This wall separates gearbox and motor in a robot's joint drive, and carries the rotor's bearings. Distances run from the gear housing's end face toward the motor.

- Gear housing: 96 mm outside, 76 mm bore. The wall must centre in it and press on a shim ring, 71.8 × 75.8 mm, that lies 1 mm inside the bore.
- The shim is picked 0.05 to 0.07 mm too thick. The wall must give elastically and keep the gear ring and output bearing clamped.
- Motor housing: its face stands at 1.5 mm, its bore is 85.05 mm.
- Six M3 tie screws on a 90.5 mm circle, at 45, 105, 135, 225, 285 and 315°.
- Two ball bearings, 15 × 24 × 5 mm, side by side from 13.5 to 23.5 mm.
- Windings start at 3.5 mm, outside 65 mm diameter. The rotor leaves a room of 48 mm diameter, 32 mm deep.
- The sun gear's 17.8 mm collar passes through the middle.
- Rotor speed 6,300 rpm. 2,400 a year.

The wall has to be a spring and a bearing carrier at once. I turn it from 7075-T6, whose high yield strength lets a thin disc dish and still push back.

The disc is 2.5 mm thick, which leaves 1 mm of air to the windings, and 1.5 mm at the clamped rim. A nose 1 mm high and 75.94 mm across enters the gear housing and meets the shim.

The bearings sit in a hub of 29 mm diameter, 21 mm long, that reaches into the hollow rotor. So they lie inside the magnets' length and add none to the drive. A lip with a 21 mm bore stops them and clears the sun gear's collar. The seat is 24.05 mm, for bonding.

The bearing seat and the 84.99 mm step for the motor housing open to the same side. Both can be turned in one chucking, which keeps rotor and stator concentric. Six 3.4 mm holes pass the tie screws.

The model, in build123d:

```python
"""Large bulkhead. Seats on the gear housing, clamps ring gear and output bearing through a shim, and carries the rotor's bearings in its hub.
z = 0 is the drive's mounting face. The gear housing's end face lies at z = -28.5, and the motor beyond it, toward -z."""

import math
from dataclasses import dataclass
from build123d import *

SLIP = 0.06  # turned pilots and spigots
BOND = 0.05  # bonded seats
DOWEL_FIT = 0.02
LEAD_IN = 0.4
CLEAR = {2: 2.2, 3: 3.4, 4: 4.5, 5: 5.5, 6: 6.6}
OUT = 6  # output face above the mounting face
LIP = 2.5  # front wall, which holds the output bearing
RACE_W = 8
STAGE = 5
GEAR_FLOAT = 0.2
HUB_OD = 29
CODE_GAP = 1.6  # rings to the underside of the board; the shim dishes the bulkhead, and they then run 0.4 from the readers
CODE_HUB = (11.6, 3.5)
PCB = 1.6
PLUG_H = 5.2
COVER_H = 10.5
TIE_M = 3
CLOSING_SCREWS = (105, 285)  # keep a drive shut while its cover is off
KEY_PINS = (58, 238)
KEY_PIN = 3
BALL_BEARINGS = {"6700": (10, 15, 4), "6802": (15, 24, 5), "6804": (20, 32, 7)}
ROTOR_BEARING = "6802"


@dataclass(eq=False)
class Drive:
    name: str
    od: float
    race: tuple  # crossed roller bearing, bore and outside
    gears: float  # length of the two planetary stages
    teeth: tuple  # module, and teeth of both suns; the planets have 1.5 and the ring 4 times as many
    faces: tuple  # width of the second stage's planets, and thickness of the first stage's carrier
    stator: float
    stack: float
    coil: float  # height of the end windings
    air: float  # bore of the stator
    rotor: float  # bore of the magnet ring
    case_pcd: float
    case_m: int
    case_screws: int
    out_pcd: float
    out_m: int
    pilot: float
    way: float  # hole in the link, through which the lead's plug passes
    dowel: float
    cheek: float  # thickness of a fork's cheeks
    support: str  # ball bearing behind the drive in a fork
    torque: tuple  # motor, rated and peak N m
    speed: float  # at the output, rad/s

    def __post_init__(self):
        self.case_angles = range(0, 360, 360 // self.case_screws)
        self.flange = self.race[0] + 4
        self.seal = self.flange + 6
        self.spigot = self.seal + 4
        self.tie_pcd = (self.od + self.stator) / 2
        self.sun = math.prod(self.teeth)
        self.ring = (STAGE - 1) * self.sun
        self.z_race = -LIP - RACE_W
        self.z_second = self.z_race - 1.5 - self.faces[0]  # back of the second stage's planets
        self.z_first = self.z_second - GEAR_FLOAT - self.faces[1]  # front of the first stage's planets
        self.z_gears = self.z_race - self.gears
        self.z_rim = self.z_gears - 1.5  # between bulkhead and motor housing
        self.z_wall = self.z_gears - 2.5
        self.z_iron = self.z_wall - 1 - self.coil
        self.z_stack = self.z_iron - self.stack
        self.z_hub = (self.z_iron + self.z_stack) / 2 - 3
        self.z_board = self.z_stack - self.coil - 3.5
        self.z_code = self.z_board + CODE_GAP + CODE_HUB[1]  # back of the rotor shaft
        self.z_web = self.z_board + 8.5
        self.z_plug = self.z_board - PCB - PLUG_H / 2
        self.z_back = self.z_board - COVER_H
        self.length = OUT - self.z_back
        self.half = (self.length + 1) / 2  # middle of a fork to either cheek
        self.eye = self.out_pcd / 2 + 8  # radius of a cheek round the axis


LARGE = Drive("Large", od=96, race=(60, 76), gears=18, teeth=(0.7, 24), faces=(8.5, 2), stator=85, stack=23, coil=5.5, air=63, rotor=51, case_pcd=88, case_m=4, case_screws=10,
              out_pcd=46, out_m=5, pilot=30, way=24, dowel=6, cheek=8, support="6804", torque=(2.4, 6.7), speed=26)
SMALL = Drive("Small", od=80, race=(50, 66), gears=13, teeth=(0.5, 30), faces=(5.5, 1.5), stator=70, stack=12, coil=4, air=51, rotor=40, case_pcd=73, case_m=3, case_screws=6,
              out_pcd=36, out_m=4, pilot=26, way=22, dowel=4, cheek=6, support="6802", torque=(0.87, 2.3), speed=35)


def ring_of(pcd, angles, z=0):
    return [Rot(0, 0, a) * Pos(pcd / 2, 0, z) for a in angles]


FOUR = range(45, 360, 90)


def profile(*points, edge=LEAD_IN):
    """Half section of a turned piece through (diameter, z) points, with its square outside corners chamfered."""
    corners = [Vector(d / 2, z) for d, z in points]
    turn = sum(a.cross(b).Z for a, b in zip(corners, corners[1:] + corners[:1]))
    outline = []
    for a, b, c in zip(corners[-1:] + corners, corners, corners[1:] + corners[:1]):
        u, v = (b - a).normalized(), (c - b).normalized()
        cut = min(edge, 0.4 * (b - a).length, 0.4 * (c - b).length)
        square = edge and b.X > 0 and abs(u.dot(v)) < 0.01 and u.cross(v).Z * turn > 0
        outline += [b - u * cut, b + v * cut] if square else [b]
    return Plane.XZ * Face(Wire.make_polygon(outline))


def round_form(at, *points):
    """Solid through (diameter, z) points, round the z of the place."""
    return Solid.revolve(profile((0, points[0][1]), *points, edge=0), 360, Axis.Z).moved(at)


def cut_round(places, *points):
    """Cuts the round form at each place, whose z looks out of the face."""
    with Locations(*places):
        add(round_form(Location(), *points), mode=Mode.SUBTRACT)


def drilled(places, d, depth):
    cut_round(places, (d, 0), (d, -depth), (0, -depth))


def tie_places(d, z):
    return ring_of(d.tie_pcd, (*FOUR, *CLOSING_SCREWS), z)


def key_places(z):
    return ring_of(SMALL.tie_pcd, KEY_PINS, z)


d = LARGE

_, seat, width = BALL_BEARINGS[ROTOR_BEARING]
nose, tip, step = d.race[1] - SLIP, d.z_gears + 1, d.stator - SLIP + BOND
with BuildPart() as bulkhead:
    revolve(profile((seat - 3, d.z_gears), (nose - 5, d.z_gears), (nose - 5, tip), (nose, tip), (nose, d.z_gears),
                    (d.od, d.z_gears), (d.od, d.z_rim), (step, d.z_rim), (step, d.z_wall), (HUB_OD, d.z_wall), (HUB_OD, d.z_hub),
                    (seat + BOND, d.z_hub), (seat + BOND, d.z_hub + 2 * width), (seat - 3, d.z_hub + 2 * width)), Axis.Z)
    drilled(tie_places(d, d.z_gears), CLEAR[TIE_M], d.z_gears - d.z_rim)
    if d is SMALL:
        drilled(key_places(d.z_gears), KEY_PIN + DOWEL_FIT, d.z_gears - d.z_rim)

result = bulkhead.part
```
